Under each tail servo of a robot fish, a plain bearing carries the lower end of the joint. Heights are from the underside of the servo's seat, up positive.

- Seat: a nylon floor 2 mm thick with a reamed 7 mm hole. The servo's case lies on top of it.
- Shaft: a 2.95 mm stainless journal, from −1.4 to +1.5 mm.
- The moving arm's face is at −1.5 mm. Round the shaft it has a hexagonal nut pocket 7.2 mm across flats.
- The bearing also keeps arm and seat apart.
- Side load up to 250 N in a knock; swings up to ±45° at 2 Hz.
- Runs in fresh or pool water, never greased.
- 120 a year.

Acetal runs on stainless steel in water without grease and barely swells, so bore and fit keep their size. The bush is turned from rod, with seat, flange back and bore finished in one chucking so that they stay true to each other.

The body is 7.08 mm, a 0.08 mm press in the reamed hole, and 1.9 mm long, so it stays 0.1 mm below the servo. The 3 mm bore gives the journal 0.05 mm of play, a little less once the bush is pressed in. With 2.1 mm of full contact, 250 N presses with 250/(3 × 2.1) = 40 MPa, which acetal bears in a short knock.

The flange serves as thrust washer. At 1.2 mm thick it leaves 0.3 mm of end play. Its 13 mm diameter reaches well past the nut pocket, which is 8.3 mm over the corners, so it runs on the arm's flat face.

The model, in build123d:

```python
"""Idler bush. The flange is the thrust washer. Its inner face is z = 0."""

from build123d import *

EDGE = 0.3                     # broken edges of turned pieces
BUSH_D = 7.08
BUSH_L = 1.9
BUSH_BORE = 3
FLANGE_D = 13
FLANGE_T = 1.2


def outline(plane, points):
    with BuildSketch(plane) as sketch:
        with BuildLine():
            Polyline(*points, close=True)
        make_face()
    return sketch.sketch


def turned(points, mode=Mode.ADD):
    """Revolves (radius, z) points about the z axis."""
    revolve(outline(Plane.XZ, points), Axis.Z, mode=mode)


with BuildPart() as bush:
    bore = BUSH_BORE / 2
    turned([(bore, BUSH_L), (bore, EDGE - FLANGE_T), (bore + EDGE, -FLANGE_T), (FLANGE_D / 2, -FLANGE_T), (FLANGE_D / 2, 0),
            (BUSH_D / 2, 0), (BUSH_D / 2, BUSH_L - EDGE), (BUSH_D / 2 - EDGE, BUSH_L)])

result = bush.part
```
